Please design the length of cable trough in which a gantry's energy chain is made fast. It fills a 2,500 mm bay between two other lengths. Datum is the middle of its floor, x along the run. It rests on three flat arms at x = −950, −550 and +950, each with M5 threads 65 mm to either side of the centre line.

The chain is 110 mm wide and 65 mm high and lies along the floor. Its fixed end is held at x = −550 by two brackets, one at each side of the chain. Each bracket is 60 mm long, 17 mm wide and 40 mm high, and is centred on an M5 thread. The chain pulls along x with up to 200 N. Its upper run passes with its underside 395 mm above the floor. The shop is dusty. One per gantry, 40 a year.

The brackets set the width. Their outer sides lie 65 + 8.5 = 73.5 mm from the centre line and must stand on flat floor. With an inside bend radius of 3 mm and a 3 mm wall, that makes 79.5 mm, so the trough is 160 mm wide outside.

It is a plain U of 3 mm DC01, laser-cut and folded with two bends, then powder coated. At 40 a year that needs no tooling. It is 2,498 mm long, 1 mm short of its bay at each end, because the full 2,500 mm would leave nothing for the coat on its ends or the tolerance of the cut. The sides are 160 mm high, which keeps the 65 mm chain in line and stays well under the returning run. Four 5.5 mm holes at 1,900 × 130 fix it to the outer arms. Two more at x = −550 let the brackets' screws pass through the sheet into the third arm, so the chain's pull goes into the arm and does not work on the thin floor between supports.

The part in FreeCAD (millimetres):

```python
"""Anchor trough."""

import FreeCAD as App
import Part
from FreeCAD import Vector

Z = Vector(0, 0, 1)
SIDES = (-1, 1)
CLEAR = {4: 4.5, 5: 5.5, 6: 6.6, 8: 9, 10: 11, 12: 13.5, 14: 16, 16: 17.5}  # clearance holes by thread
TROUGH_X = -75
TROUGH_L = 2500  # the bay of each length
TROUGH_GAP = 1  # left free at each end of the bay, for the coat and the cut
TROUGH_W = 160
TROUGH_H = 160
TROUGH_T = 3
TROUGH_COUNT = 4
TROUGH_SCREWS = (1900, 130)
CHAIN_ANCHOR_X = 5625  # one more arm takes the pull of the energy chain's fixed end


def channel(length, w, h, t):
    """Sheet folded to a U along x, at a radius of one thickness."""
    x = length / 2
    y = w / 2
    bend = y - 2 * t  # centre of each bend, at z = 2 * t
    c = 0.5 ** 0.5

    def line(y1, z1, y2, z2):
        return Part.LineSegment(Vector(-x, y1, z1), Vector(-x, y2, z2)).toShape()

    def arc(side, r):
        return Part.Arc(
            Vector(-x, side * (bend + r), 2 * t),
            Vector(-x, side * (bend + r * c), 2 * t - r * c),
            Vector(-x, side * bend, 2 * t - r),
        ).toShape()

    section = Part.Wire([
        line(-y, h, -y, 2 * t),
        arc(-1, 2 * t),
        line(-bend, 0, bend, 0),
        arc(1, 2 * t),
        line(y, 2 * t, y, h),
        line(y, h, y - t, h),
        line(y - t, h, y - t, 2 * t),
        arc(1, t),
        line(bend, t, -bend, t),
        arc(-1, t),
        line(-y + t, 2 * t, -y + t, h),
        line(-y + t, h, -y, h),
    ])
    return Part.Face(section).extrude(Vector(length, 0, 0))


def holes(d, spots, way=-Z, depth=50):
    """Round holes that start at the spots and run along way."""
    return [Part.makeCylinder(d / 2, depth, Vector(*spot), way) for spot in spots]


def grid(a, b, x=0, y=0):
    """The four corners of a pattern a by b."""
    return [(x + i * a / 2, y + j * b / 2) for i in SIDES for j in SIDES]


def pair(a, x=0, y=0):
    return [(x + i * a / 2, y) for i in SIDES]


def make_trough():
    trough = channel(TROUGH_L - 2 * TROUGH_GAP, TROUGH_W, TROUGH_H, TROUGH_T)
    return trough.cut(holes(CLEAR[5], [(x, y, TROUGH_T) for x, y in grid(*TROUGH_SCREWS)]))


TROUGH_MIDDLES = [TROUGH_X + (k + 0.5) * TROUGH_L for k in range(TROUGH_COUNT)]

trough = make_trough()
trough = trough.cut(holes(CLEAR[5], [(CHAIN_ANCHOR_X - TROUGH_MIDDLES[2], y, TROUGH_T) for y, _ in pair(TROUGH_SCREWS[1])]))

result = trough
Part.show(result)
```
